A resolver's stator has to be turned a few degrees by hand to find electrical zero, then held there for good. Design what holds it.

The stator is 52.4 mm across, with a 33 mm opening, and sits in a bore. Its end face stands 0.4 mm above three bosses tapped M4, spaced evenly on an 80 mm circle. In the middle the resolver's rotor, 32 mm across, turns with the shaft and stands 0.6 mm out of the stator's face; a nut 28 mm across sits on it and turns too. A connector socket stands between two of the bosses, from 36 mm radius outward.

Press the stator down with 80 to 150 N, spread round its rim; more could distort it. The place is dry, at motor temperature, and shaken by a robot arm. Quantity: 12,000 a year.

The 0.4 mm step between stator and bosses can supply the force, if the clamp is a spring. A flat plate of 0.6 mm spring steel rests on the stator, and its three lugs are bent down to the bosses by the screws. I estimate about 120 N, to be tested. With loose screws the stator still turns under it.

The plate is stamped from hard strip in one stroke and needs no forming, because fitting bends it. Its 60 mm disc covers the stator's whole rim. The 38 mm hole leaves 3 mm all round the turning rotor, which stands level with the plate, and 5 mm round the nut.

The lugs are 12 mm wide with 4.5 mm holes for M4, and 3 mm fillets where they join the disc, so that the bending meets no sharp corner. Between the lugs the plate stays within 30 mm radius, clear of the socket.

The part in CadQuery (millimetres):

```python
"""Resolver clamp. Spring plate, drawn free. Its screws bend the lugs down to their bosses, and it presses the resolver on its seat with about 120 N."""

from math import cos, hypot, radians, sin
import cadquery as cq

CLAMP_PCD, CLAMP_ANGLE, CLAMP_T, CLAMP_D, CLAMP_BORE, CLAMP_LUG_R = 80, 0, 0.6, 60, 38, 6
M4_CLEAR = 4.5


def polar(r, angle):
    return r * cos(radians(angle)), r * sin(radians(angle))


def circle_of(pcd, count, angle):
    return [polar(pcd / 2, angle + k * 360 / count) for k in range(count)]


CLAMP_HOLES = circle_of(CLAMP_PCD, 3, CLAMP_ANGLE)

lugs = (
    cq.Workplane("XY")
    .polarArray(CLAMP_PCD / 2 - 8, CLAMP_ANGLE, 360, 3)
    .slot2D(16 + 2 * CLAMP_LUG_R, 2 * CLAMP_LUG_R)
    .extrude(CLAMP_T)
)

plate = (
    cq.Workplane("XY")
    .circle(CLAMP_D / 2)
    .extrude(CLAMP_T)
    .union(lugs)
    .edges("|Z")
    .filter(lambda e: abs(hypot(e.Center().x, e.Center().y) - CLAMP_D / 2) < 0.01)
    .fillet(3)
    .faces(">Z")
    .workplane(origin=(0, 0, 0))
    .hole(CLAMP_BORE)
    .pushPoints(CLAMP_HOLES)
    .hole(M4_CLEAR)
)

result = plate
```
